The same piece closes both ends of a wind turbine's tubular mast, so we need 3,000 a year for 1,500 turbines.

Its outer face bolts to a flat 110 mm flange with three M10 bolts, equally spaced on a 90 mm circle. The bolt heads or nuts on your side are up to 18.5 mm across. At the top, a 39.5 mm pilot on the turbine's head drops 35 mm into the mast through your part. A cable with a plug 36 mm across is also drawn up from inside.

On the inner side comes a steel tube, 60.3 mm across with a 5 mm wall. It ends in a lip 52.3 mm across and 2 mm long, above which the wall is bevelled for the joint. The lip's end must lie 6 mm from your outer face. The joint runs out to radius 34.

The lower end carries 588 N m in the worst gust. Allow for rain and -20 to +40 °C.

The flange turns the tube's bending into pull on three bolts. At worst one bolt works against the opposite rim: 588 N m / 100 mm = 5.9 kN.

That bolt stands 11 mm outside the weld. Counting a strip 38 mm wide, an 8 mm plate is bent to about 5.9 kN x 11 mm / 405 mm³ = 160 MPa, below S235's yield of 235 MPa. S235 also welds well to the tube.

The disc is cut by laser at 110 mm, like its mate, then turned. A recess 52.5 mm across and 2 mm deep takes the tube's lip, so the tube is centred before welding and its end lies 6 mm from the outer face.

The 40 mm bore leaves the pilot 0.25 mm all round and lets the plug through. Its outer edge has a 1 mm chamfer to lead the pilot in, and its inner edge a 2 mm one, so that plug and cable don't catch on the way up.

Three 11 mm bolt holes are drilled in a jig. The flange is zinc plated together with the welded mast.

CAD program (CadQuery, mm):

```python
"""Mast flange."""

import cadquery as cq

WELD_FIT = 0.2
MAST_D = 60.3
MAST_BEVEL = 4
MAST_LIP_D = MAST_D - 2 * MAST_BEVEL
FLANGE_D, FLANGE_T, FLANGE_CHAMFER = 110, 8, 1
FLANGE_PCD, FLANGE_BOLTS, FLANGE_THREAD = 90, 3, 10
FLANGE_BORE, FLANGE_RECESS, FLANGE_LEAD = 40, 2, 2
CLEARANCE = {4: 4.5, 5: 5.5, 6: 6.6, 8: 8.5, 10: 11}
thickness = FLANGE_T
hole = CLEARANCE[FLANGE_THREAD]
edge = FLANGE_CHAMFER

disc = (
    cq.Workplane("XY")
    .circle(FLANGE_D / 2)
    .extrude(thickness)
    .faces(">Z")
    .workplane()
    .cboreHole(FLANGE_BORE, MAST_LIP_D + WELD_FIT, FLANGE_RECESS)
)
# Lead-in for the cable and its plug
disc = (
    disc.edges("%CIRCLE")
    .edges(cq.selectors.RadiusNthSelector(0))
    .edges(">Z")
    .chamfer(FLANGE_LEAD)
)
if edge:
    disc = disc.faces("<Z").edges().chamfer(edge)
disc = (
    disc.faces(">Z")
    .workplane()
    .polarArray(FLANGE_PCD / 2, 0, 360, FLANGE_BOLTS)
    .hole(hole)
)

result = disc
```
